Purpose: hold a miniature ball rail upright between a base and an upper support, so that a dosing plunger runs true. Datum: rail seat y = 0 with y to the back, centre x = 0, module underside z = 0 (mm).

- Rail: 9 wide, from z 13.5 to 84.5, ground datum side to the right; M3 screws at z 19.5, 39.5, 59.5 and 79.5.
- Slider: 20 wide, passes 2 ahead of the seat.
- Base: top at z 16; at y 3, M3 screws from below at x ±12.5 and 2 mm dowels at x ±6.
- Upper support, z 77.5 to 85: a window 22 wide, back wall at y 6, corners of radius 1.6; M3 screws from behind at x ±4.5, z 81.
- Optical switch on the back: M2 at x ±5.5, z 74.5.
- Tilting moment from the slider: 4.5 N m in use, 14 N m at the hardest stall.

Quantity: 1,500 a year.

Straightness of the rail comes from the post, so the rail's seat and its holes are milled in one set-up. 6061-T6 is strong enough at 6 thick. Even if one section between base and support took the whole 14 N m, the weakest, at the switch's holes, has 17.9 x 6² / 6 = 107 mm³ and sees 131 MPa, about half the yield stress. The back chamfers take less from this section than the edges beside the rail, also left out of the sum, add to it.

The rail lies in a groove 9.2 wide. Its right edge is the datum and the 0.2 of room is on the left. The edges stand 1 high, which leaves 1 under the passing slider.

The post is 21.92 wide, so its head has 0.08 of play in the window. Its back edges are chamfered by 1.7, because the window's corners reach 1.6 along the back wall: chamfers of 1.2 would hold the head 0.04 off it. With 1.7 the back face ends at x 9.26 and the flat wall at 9.4, which leaves 0.1 even with all the play on one side. The top corners have a radius of 2, so that the chamfer can run round them. The foot widens to 31 to make room for the M3 screws outside the dowels.

The part in CadQuery (millimetres):

```python
"""Rail post. In the pump's x and z; y = 0 is the rail's seat."""

import math
import cadquery as cq

HEIGHT = 127
LEAD_IN, MOUTH = 0.3, 0.25  # chamfers at bores, spigots and shaft ends; at tapped holes
TAP_DRILL = {2: 1.6, 2.5: 2.05, 3: 2.5, 4: 3.3}
DRILL_POINT, REAM_STOCK, REAM_ROOM = 140, 0.2, 0.6
SWITCH_TAP = (2, 3.8, 4.6)
FOOT_TAP = (3, 6.2, 7.5)
DOWEL_SEAT = 4
GUIDE_W = 9
GUIDE_Z = 13.5
GUIDE_PITCH = 20
GUIDE_END = 6
SHOULDER = 1
DATUM_ROOM = 0.2  # the rail lies against the right edge of its groove, and has this room on the left
GUIDE_SEAT_X = (-GUIDE_W / 2 - DATUM_ROOM, GUIDE_W / 2)
GUIDE_HOLES = [GUIDE_Z + GUIDE_END + k * GUIDE_PITCH for k in range(4)]
POST_W, POST_T, POST_TOP, POST_HEAD_Z, POST_EDGE, POST_FOOT_W, POST_FOOT_H = 22, 6, 84.5, 76, 1.7, 31, 9  # POST_EDGE clears the window's corners of radius 1.6
POST_PLAY = 0.08  # across the window
POST_SCREW_X, POST_SCREW_Z, FOOT_SCREW_X, FOOT_PIN_X = 4.5, 81, 12.5, 6
BASE_TOP = 16
BASE_R = 3.2
PIN_D = 2
SENSOR_HOLE_X = 5.5
SENSOR_HOLE_Y = -8.5
HOME_SENSOR_Z = 66
SIDES = (-1, 1)


def turned(profile):
    """A solid of revolution about z through (radius, z) points."""
    return cq.Workplane("XZ").polyline(profile).close().revolve(360, (0, 0), (0, 1)).val()


def drill_point(d):
    return d / 2 / math.tan(math.radians(DRILL_POINT / 2))


def drilled(d, depth, mouth=MOUTH):
    """What a drill takes away, from z = 0 down."""
    return turned([(0, 0), (d / 2 + mouth, 0), (d / 2, -mouth), (d / 2, -depth), (0, -depth - drill_point(d))])


def stepped(d, length, core, depth, mouth):
    """A hole of diameter d, tapped or reamed over length in a drilled hole of diameter core."""
    return turned([(0, 0), (d / 2 + mouth, 0), (d / 2, -mouth), (d / 2, -length), (core / 2, -length), (core / 2, -depth), (0, -depth - drill_point(core))])


def tapped(m, length, depth, mouth=MOUTH):
    return stepped(m, length, TAP_DRILL[m], depth, mouth)


def reamed(d, length):
    return stepped(d, length, round(d - REAM_STOCK, 1), length + REAM_ROOM, LEAD_IN)


def holes(workplane, points, tool):
    """The tool at each of the workplane's points, its z along the normal."""
    return workplane.pushPoints(points).eachpoint(lambda loc: tool.moved(loc), True)


def mirrored(corners):
    """The right half of an outline, completed by its left half."""
    return [*corners, *[(-x, y) for x, y in reversed(corners)]]


def post_outline():
    """In the pump's x and z."""
    half, foot = (POST_W - POST_PLAY) / 2, POST_FOOT_W / 2
    return mirrored([(foot, BASE_TOP), (foot, BASE_TOP + POST_FOOT_H), (half, BASE_TOP + POST_FOOT_H + foot - half), (half, POST_TOP)])


def guide_seat_outline():
    """The groove whose right edge squares the rail; it opens out across the post's head."""
    left, right = GUIDE_SEAT_X
    return [(right, 0), (right, POST_HEAD_Z), *mirrored([(POST_FOOT_W, POST_HEAD_Z), (POST_FOOT_W, HEIGHT)]), (left, POST_HEAD_Z), (left, 0)]


post = (
    cq.Workplane("XZ", origin=(0, -SHOULDER, 0))
    .polyline(post_outline())
    .close()
    .extrude(-SHOULDER - POST_T)
    .edges("|Y and >>Z[-3]")  # where the foot's slopes meet the post's sides
    .fillet(BASE_R)
    .edges("|Y and >Z")
    .fillet(2)  # the top radius is larger than POST_EDGE, which runs round it
    .faces(">Y")
    .edges("not <Z")
    .chamfer(POST_EDGE)
)
post = post.cut(cq.Workplane("XZ").polyline(guide_seat_outline()).close().extrude(SHOULDER))

front = cq.Workplane("XZ")
behind = cq.Workplane("ZX", origin=(0, POST_T, 0))
below = cq.Workplane("YX", origin=(0, POST_T / 2, BASE_TOP))
post = (
    post.cut(holes(front, [(0, z) for z in GUIDE_HOLES], drilled(3, POST_T)))
    .cut(holes(behind, [(POST_SCREW_Z, s * POST_SCREW_X) for s in SIDES], drilled(3, POST_T)))
    .cut(holes(behind, [(HOME_SENSOR_Z - SENSOR_HOLE_Y, s * SENSOR_HOLE_X) for s in SIDES], tapped(*SWITCH_TAP)))
    .cut(holes(below, [(0, s * FOOT_SCREW_X) for s in SIDES], tapped(*FOOT_TAP)))
    .cut(holes(below, [(0, s * FOOT_PIN_X) for s in SIDES], reamed(PIN_D, DOWEL_SEAT)))
)

result = post
```
